Two jaws of a hand seamer rock on one pivot, and I need the pin for it. The jaws lie side by side, each 7.45 mm thick there, with 8 mm reamed holes and a round boss of 7 mm radius.

At full squeeze they pull across the pin in opposite directions with 5.5 kN. Each swings about 5°. Side play decides whether the front edges line up: keep it between 0.1 and 0.2 mm before plating, and do not let it depend on how hard a fitter tightens anything. The service counter must be able to undo the joint with ordinary spanners.

You have 6 mm beyond the jaws on one side and 12 mm on the other. The tool is used outdoors and oiled now and then. 20,000 a year.

The play must not depend on tightening, so this is a shoulder bolt: the washer and nut lock against the end of the shoulder, not against the jaws. The shoulder is 15.05 mm long over a 14.9 mm stack, which leaves 0.15 mm. Its end is ground, because that length sets the play.

The shank is 7.85 mm in diameter in the 8 mm holes. The joint has one shear plane, so the stress is 5,500/48.4 = 114 MPa. The bolt is cold headed from 23MnB4, hardened and zinc plated.

Its hexagon head is 13 mm across flats and 4 mm high, with a 0.2 mm radius underneath. That radius is wider than the 0.075 mm gap round the shank, so a sharp-edged hole rides on it. With the jaw pulled against the shank it would need up to 0.2 mm there, more than the 0.15 mm of side play, and the joint would bind. So I ask the jaw's designer for a 0.3 mm chamfer at 45° on the hole's edge under the head. Even with the jaw against the shank, it leaves 0.3 mm each way for a radius that takes 0.2 mm, so the jaw bears on the flat of the head and the 0.15 mm of play remains. The other end carries an M6 thread for a standard lock nut. It ends 9.4 mm beyond the shoulder, enough for a 1.6 mm washer and the lock nut.

The model, in OpenSCAD:

```openscad
// Jaw bolt.

$fn = 96;

PIVOT_HOLE = 8;
PLAY = 0.15;  // of a bolt in its holes, before plating
JAW_END_PLAY = 0.05;
NECK = 10;
CHEEK = 2.5;
LOBE = NECK / 2 + CHEEK;
M6 = 6;
PIVOT_HEAD = [13, 4];
HEAD_R = 0.2;  // the radius needs the 0.3 mm chamfer on the jaw's hole
CHAMFER = 0.5;

flats = PIVOT_HEAD[0];
high = PIVOT_HEAD[1];

hole = PIVOT_HOLE;
shoulder = 2 * LOBE + JAW_END_PLAY;
plain = 1.2;
thread = 8.2;
r = M6 / 2;
tip = -shoulder - plain - thread;
shank = (hole - PLAY) / 2;

// The outline [r, z] of a bolt's head before it is trimmed to a hexagon.
function hex_head(flats, high) =
    let (rim = flats / sqrt(3) + 0.1)
    [[rim, 0], [rim, high - CHAMFER], [flats / 2 - 0.2, high], [0, high]];

// the corner between the shoulder and the head
under_head = [
    for (i = [0:12])
        let (a = 180 - 90 * i / 12)
        [shank + HEAD_R + HEAD_R * cos(a), -HEAD_R + HEAD_R * sin(a)]
];

side = concat([[shank, -shoulder]], under_head);

module bolt() {
    rotate_extrude()
        polygon(concat(
            [[0, tip], [r - CHAMFER, tip], [r, tip + CHAMFER], [r, -shoulder]],
            side,
            hex_head(flats, high)
        ));
}

module hexagon() {
    translate([0, 0, tip - 1])
        cylinder(d = 2 * flats / sqrt(3), h = high - tip + 2, $fn = 6);
}

intersection() {
    bolt();
    hexagon();
}
```
